- Joins the pan axis of a small camera head to its tilt servo. Datums: the tilt axis and the plane under the servo's lugs.
- Tilt servo: body 40.7 × 19.7 mm, reaching 27 mm behind the lug plane; shaft 10.25 mm from mid-length; four M4 lug holes on 48.5 × 10 mm.
- Second tilt bearing: inner ring starts 36.9 mm behind the lug plane, on a bought standoff 4 mm long and 4.2 mm across, its head flush with the servo side of its support.
- Pan horn: 7.8 mm pilot, 1 mm high; four 2.5 mm screws on a 14 mm circle, heads 0.8 mm high. Pan axis square to tilt, within 25 mm.
- A yoke swings round it: arms 18 mm before and 38 mm behind the lug plane, web 54.5 mm from the tilt axis.
- 0.98 N m about either axis.
- Light; reusable with the servo turned end for end and in other builds.
- 20,000 a year, indoors.

The bracket needs three faces: a floor on the horn, tabs at the lugs and a wall behind the servo. One 2 mm aluminium sheet gives all three, and the volume justifies a progressive die. Inside bends are 2 mm.

The tilt axis is 12.8 mm above the floor's outer face. That leaves 12.8 − 2 − 9.85 = 0.95 mm under the servo, enough for the 0.8 mm screw heads. The tabs stand 41 mm apart to pass the 40.7 mm body. Tilt torque reaches them as 0.98 N m / 48.5 mm = 20 N at each pair of screws. The wall's outer face is 34.9 mm behind the lug plane, which sets the standoff flush.

For reuse, the wall has a pivot hole for either way round of the servo, the floor has three horn patterns, and its ears have four 4 mm holes at the lugs' pitch. Slots beside the tabs keep the bends from tearing the floor. The lower tab holes start 1.7 mm above the bend, so they are drilled after bending.

The model, in FreeCAD:

```python
"""Servo bracket. Origin on the floor's outer face, midway between the tabs, z up toward the servo.
The lug plane is y = -10, and behind it is +y. The tilt axis runs along y at z = 12.8 and, by the way round of the servo, x = 10.25 or -10.25."""

import FreeCAD as App
import Part
from FreeCAD import Vector

CASE_L = 40.7
SHAFT_FROM_END = 10.1
CASE_MID = CASE_L / 2 - SHAFT_FROM_END
LUG_Z = 27
LUG_PITCH = 48.5
LUG_ROW = 10
HORN_FACE = 45
SHEET, BEND_R = 2, 2
PATTERN_HOLE, PATTERN_PCD, PATTERN_SMALL = 8, 14, 2.6  # standard servo horn pattern
U_SPAN = 60
IDLER_W = 4
IDLER_FLANGE_T = 0.9
IDLER_Y = U_SPAN / 2 + IDLER_FLANGE_T  # outer face of the second tilt bearing
CLINCH_HOLE = 4.2
STANDOFF_L = 4
BRACKET_L, BRACKET_DEPTH, BRACKET_H, BRACKET_R = 58, 37, 25.5, 3
AXIS_HEIGHT = 12.8  # tilt axis over the floor's outer face
PATTERN_PITCH, PATTERN_BACK = 22, 10
BAY_L = 41  # between the tabs, and the length of the back wall
TAB_H, TAB_HOLE, RELIEF_W, RELIEF_PAST = 23, 4.2, 2, 2
EAR_BACK, EAR_HOLE = 14.5, 4
BACK_Y = IDLER_Y - IDLER_W - STANDOFF_L + SHEET
FRONT_Y = BACK_Y - BRACKET_DEPTH
SERVO_Y = HORN_FACE + SHEET - U_SPAN / 2  # bottom face of the tilt servo
TAB_Y = SERVO_Y - LUG_Z
PATTERN = [(PATTERN_PCD / 2, 0), (0, PATTERN_PCD / 2), (-PATTERN_PCD / 2, 0), (0, -PATTERN_PCD / 2)]
FLOOR_PATTERNS = [(-PATTERN_PITCH / 2, 0), (PATTERN_PITCH / 2, 0), (0, PATTERN_BACK)]
EAR_HOLES = [(i * LUG_PITCH / 2, y) for i in (-1, 1) for y in (0, LUG_ROW)]


def horn_pattern(*centres, hole=PATTERN_HOLE, small=PATTERN_SMALL):
    holes = []
    for x, y in centres:
        holes.append(Part.makeCylinder(hole / 2, SHEET, Vector(x, y, 0)))
        for dx, dy in PATTERN:
            holes.append(Part.makeCylinder(small / 2, SHEET, Vector(x + dx, y + dy, 0)))
    return holes


def edges_at(shape, *centres):
    return [e for e in shape.Edges if any((e.CenterOfMass - c).Length < 0.01 for c in centres)]


def quarter_bend(x, width, y, axis):
    """Sheet bent up from the floor's edge at y, turning about axis."""
    section = Part.makePolygon([
        Vector(x - width / 2, y, 0),
        Vector(x + width / 2, y, 0),
        Vector(x + width / 2, y, SHEET),
        Vector(x - width / 2, y, SHEET),
        Vector(x - width / 2, y, 0),
    ])
    return Part.Face(section).revolve(Vector(x, y, bend), axis, 90)


def upright(x, width, y, height, holes):
    """Wall from the top of its bend to height, with its front at y and holes at (x, z, diameter)."""
    wall = Part.makeBox(width, SHEET, height - bend, Vector(x - width / 2, y, bend))
    corners = [Vector(x + i * width / 2, y + SHEET / 2, height) for i in (-1, 1)]
    wall = wall.makeFillet(BRACKET_R, edges_at(wall, *corners))
    return wall.cut([Part.makeCylinder(d / 2, SHEET, Vector(hx, y, hz), Vector(0, 1, 0)) for hx, hz, d in holes])


bend = BEND_R + SHEET
tab_w, tab_x = (BRACKET_L - BAY_L) / 2, (BRACKET_L + BAY_L) / 4

# Floor, with an ear behind each tab and a relief beside it
bay_x = BAY_L / 2
front_x = bay_x - RELIEF_W
relief_mid = bay_x - RELIEF_W / 2
relief_y = TAB_Y + bend + RELIEF_PAST - RELIEF_W / 2
side = [
    (bay_x, relief_y),
    (bay_x, TAB_Y + bend),
    (BRACKET_L / 2, TAB_Y + bend),
    (BRACKET_L / 2, EAR_BACK),
    (bay_x, EAR_BACK),
    (bay_x, BACK_Y - bend),
]
back = [Vector(x, y, 0) for x, y in side] + [Vector(-x, y, 0) for x, y in reversed(side)]
front = [
    Vector(-front_x, relief_y, 0),
    Vector(-front_x, FRONT_Y, 0),
    Vector(front_x, FRONT_Y, 0),
    Vector(front_x, relief_y, 0),
]
relief_top = relief_y + RELIEF_W / 2
outline = Part.Wire([
    Part.makePolygon(back),
    Part.Arc(back[-1], Vector(-relief_mid, relief_top, 0), front[0]).toShape(),
    Part.makePolygon(front),
    Part.Arc(front[-1], Vector(relief_mid, relief_top, 0), back[0]).toShape(),
])
floor = Part.Face(outline).extrude(Vector(0, 0, SHEET))
outer = [Vector(i * x, y, SHEET / 2) for i in (-1, 1) for x, y in ((BRACKET_L / 2, EAR_BACK), (front_x, FRONT_Y))]
floor = floor.makeFillet(BRACKET_R, edges_at(floor, *outer))
inner = [Vector(i * bay_x, EAR_BACK, SHEET / 2) for i in (-1, 1)]
floor = floor.makeFillet(SHEET / 2, edges_at(floor, *inner))
ear_holes = [Part.makeCylinder(EAR_HOLE / 2, SHEET, Vector(x, y, 0)) for x, y in EAR_HOLES]
floor = floor.cut(ear_holes + horn_pattern(*FLOOR_PATTERNS))

# Back wall, with a pivot hole for either way round of the servo
pivots = [(i * CASE_MID, AXIS_HEIGHT, CLINCH_HOLE) for i in (-1, 1)]
parts = [
    quarter_bend(0, BAY_L, BACK_Y - bend, Vector(1, 0, 0)),
    upright(0, BAY_L, BACK_Y - SHEET, BRACKET_H, pivots),
]

# Tabs for the servo's lugs
for i in (-1, 1):
    lug_holes = [(i * LUG_PITCH / 2, AXIS_HEIGHT + j * LUG_ROW / 2, TAB_HOLE) for j in (-1, 1)]
    parts.append(quarter_bend(i * tab_x, tab_w, TAB_Y + bend, Vector(-1, 0, 0)))
    parts.append(upright(i * tab_x, tab_w, TAB_Y, TAB_H, lug_holes))

result = floor.multiFuse(parts).removeSplitter()
Part.show(result)
```
